Three transformer coils, 216 mm across, stand in a row at 226 mm pitch. Tie rods squeeze them endwise between earthed steel beams. We need the insulating piece between a beam and the coil ends: four per unit, one each side of the core at top and bottom, 1,600 a year. It is dried in an oven and then lives in oil at up to 100 °C.

The coil face is zero; the beam's flange lies 22 mm behind it. Sideways, from the core's middle plane, the core ends at 42.5 mm and the beam covers 44.5 to 84.5 mm.

- **Tie rods:** M10, 68 mm from the plane, midway between coils.
- **Phase barriers:** 2 mm sheets, midway between coils, reaching 58 mm from the plane, to be held 6 mm deep.
- **Coil bars:** 23.6 x 10 mm, crossing flush with the coil face 68 mm each side of each coil's axis.
- **Leads:** At the top, on one side of the core, 12 mm wide bars cross 24 and 48 mm each side of each axis, up to 11.5 mm behind the coil face. At the top, on the other side, each coil's 10 kV lead, 5 mm thick with its insulation, crosses 50 mm from the axis, up to 9 mm behind the coil face.

Oil must reach the coils' ends.

Laminated pressboard insulates in oil, takes the squeeze and survives the drying oven. Every cut is made from the coil side, so the board is routed in one set-up, and one shape serves all four places.

It is 666 mm long, which covers the row of coils to within 1 mm at each end. It is 52 mm wide and starts 1.5 mm from the core. Its outer edge passes the beam's by 11.5 mm, so the coils don't face a bare steel edge.

Two channels at each coil, 40 mm wide and 14 mm deep, let the oil in and the leads out. They leave 8 mm of board between the leads and the earthed beam. Next to each lies a groove 24 mm wide and 10 mm deep, which sets the coil bar flush.

The tie rods pass through 11 mm holes in full-thickness lands, 66 mm long, so the board isn't weakened where it is pulled up. Slots 2.5 mm wide and 6 mm deep hold the barriers and stop about 3 mm short of these holes.

The model, in FreeCAD:

```python
"""Coil board. Lies between a beam and the coils; its channels pass the oil, the lead bars and the 10 kV leads.

z = 0 is the coil face; x = 0 is the board's inner edge, 44 mm from the core's middle plane.
"""

import FreeCAD as App
import Part
from FreeCAD import Vector

CLEAR = {4: 4.5, 6: 6.6, 10: 11, 12: 13.5}  # ISO 273 clearance holes
LIMB_PITCH = 226
LIMB_Y = (-LIMB_PITCH, 0, LIMB_PITCH)
ROD_X = 68
TIE_ROD_Y = LIMB_PITCH / 2
BOARD_L, BOARD_W, BOARD_T, BOARD_X = 666, 52, 22, 44  # boards between beams and coils
CHANNEL_Y, CHANNEL_W, CHANNEL_DEPTH = 36, 40, 14  # their oil channels, each side of a limb
COIL_BAR_W, COIL_BAR_T = 24, 10  # bars from board to board press the coils where they pass the yokes
COIL_BAR_Y = CHANNEL_Y + (CHANNEL_W + COIL_BAR_W) / 2
SCREEN_W = 116
SCREEN_SLOT = 2.5
SCREEN_GRIP = 6

board = Part.makeBox(BOARD_W, BOARD_L, BOARD_T, Vector(0, -BOARD_L / 2, -BOARD_T))
for limb_y in LIMB_Y:
    for side in (-1, 1):
        y = limb_y + side * CHANNEL_Y - CHANNEL_W / 2
        board = board.cut(Part.makeBox(BOARD_W, CHANNEL_W, CHANNEL_DEPTH, Vector(0, y, -CHANNEL_DEPTH)))
        y = limb_y + side * COIL_BAR_Y - COIL_BAR_W / 2
        board = board.cut(Part.makeBox(BOARD_W, COIL_BAR_W, COIL_BAR_T, Vector(0, y, -COIL_BAR_T)))

# slots for the phase barriers
slot_x = SCREEN_W / 2 - BOARD_X  # centre of the round end
r = SCREEN_SLOT / 2
for y in (-TIE_ROD_Y, TIE_ROD_Y):
    sides = Part.makePolygon([
        Vector(slot_x, y + r, 0),
        Vector(0, y + r, 0),
        Vector(0, y - r, 0),
        Vector(slot_x, y - r, 0),
    ])
    end = Part.Arc(Vector(slot_x, y - r, 0), Vector(slot_x + r, y, 0), Vector(slot_x, y + r, 0)).toShape()
    slot = Part.Face(Part.Wire(sides.Edges + [end]))
    board = board.cut(slot.extrude(Vector(0, 0, -SCREEN_GRIP)))

for y in (-TIE_ROD_Y, TIE_ROD_Y):
    board = board.cut(Part.makeCylinder(CLEAR[10] / 2, BOARD_T, Vector(ROD_X - BOARD_X, y, -BOARD_T)))

result = board.removeSplitter()
Part.show(result)
```
